- Links a coil's end lug to the centre pin of a panel-mounted RF jack.
- Datum: the M5 screw's axis at the lug's top face. The screw clamps through a 10 mm washer.
- The pin has a flat facing down, 24 mm above the datum, from 14 to 23.5 mm towards the panel. Its insulator starts at 24 mm, the earthed panel at 30 mm.
- The pin end is joined on the bench. The panel is then fitted, and the screw end fastened from above.
- Panel and lug may be a millimetre out of line; the pin and the ceramic post under the lug must not be loaded.
- Worst current 31.6 A rms at 13.56 MHz; up to 2.7 kV rms.
- Two per box, 400 a year.

A stiff link would push any misalignment into the pin and the post. I use annealed copper only 0.5 mm thick, which gives by hand. It can be this thin because the current stays within about 17 µm of the surface. At 16 mm wide and some 50 mm long it has about 1.4 milliohm and loses 1.4 W.

The strip is laser cut and folded into a step. It rises 9 mm from the screw, so with a 3 mm inside radius the bend starts 5.75 mm out, just clear of the washer. The rise of 23.5 mm puts the strap's top face against the pin's flat. The upper end stops at 23 mm, which gives 9 mm of solder length and 1 mm to the insulator.

The screw hole is 5.5 mm. End corners are rounded to 4 mm against corona, and the strap is silver plated.

The model, in FreeCAD:

```python
"""Jack strap. From a coil's lug up to the flat of a jack's pin, where it is soldered before the rear panel goes on."""

import FreeCAD as App
import Part
from FreeCAD import Vector

PANEL_H = 150
MID = PANEL_H / 2
T = 2  # sheet, and its inside bend radius
DEPTH = 420
WALL_H = 140
FLOOR_Z = MID - WALL_H / 2
CLEAR = {3: 3.4, 4: 4.5, 5: 5.5}
POST_H = 30
POST_Z = FLOOR_Z + POST_H
CORNER = 6
FOIL_T, FOIL_W, FOIL_R = 0.5, 16, 3  # soft straps, and their inside bend radius
TUBE_WALL = 1.5
LUG_END = 8
LUG_Z = POST_Z + T + TUBE_WALL
JACK_POST_Y = 390
JACK_Z, PIN_FLAT, JACK_RISER, STRAP_END_Y = 65, 1, 9, DEPTH - 7


def folded(width, *corners, t=T, r=None):
    """Sheet folded square along a middle line, with an inside radius of r or one thickness."""
    bend = (r or t) + t / 2
    across = Vector(0, t / 2, 0)
    middle = [Vector(x, -width / 2, z) for x, z in corners]
    edges = []
    # up one side of the middle line and back down the other
    for path in (middle, middle[::-1]):
        here, *bends, end = path
        point = here + (bends[0] - here).normalize().cross(across)
        for corner, after in zip(bends, [*bends[1:], end]):
            into, out = (corner - here).normalize(), (after - corner).normalize()
            here = corner + out * bend
            centre = here - into * bend
            arc_start = corner - into * bend + into.cross(across)
            arc_end = here + out.cross(across)
            arc_middle = centre + (into - out).normalize() * (arc_start - centre).Length
            edges.append(Part.makeLine(point, arc_start))
            edges.append(Part.Arc(arc_start, arc_middle, arc_end).toShape())
            point = arc_end
        side = (end - here).normalize().cross(across)
        edges.append(Part.makeLine(point, end + side))
        edges.append(Part.makeLine(end + side, end - side))
    return Part.Face(Part.Wire(edges)).extrude(Vector(0, width, 0))


def round_ends(shape, radius=CORNER):
    """Rounds the corners at both ends of a conductor, against corona."""
    box = shape.BoundBox
    corners = [
        e for e in shape.Edges
        if min(abs(e.CenterOfMass.x - box.XMin), abs(e.CenterOfMass.x - box.XMax)) < 0.01
        and abs(e.Vertexes[0].Z - e.Vertexes[-1].Z) > 0.01
    ]
    return shape.makeFillet(radius, corners)


riser = JACK_RISER
rise = JACK_Z - PIN_FLAT - FOIL_T - LUG_Z - TUBE_WALL
length = STRAP_END_Y - JACK_POST_Y

low, high = FOIL_T / 2, rise + FOIL_T / 2
strap = folded(FOIL_W, (-LUG_END, low), (riser, low), (riser, high), (length, high), t=FOIL_T, r=FOIL_R)
strap = round_ends(strap, FOIL_W / 4)
strap = strap.cut(Part.makeCylinder(CLEAR[5] / 2, T, Vector(0, 0, -T / 2)))

result = strap
Part.show(result)
```
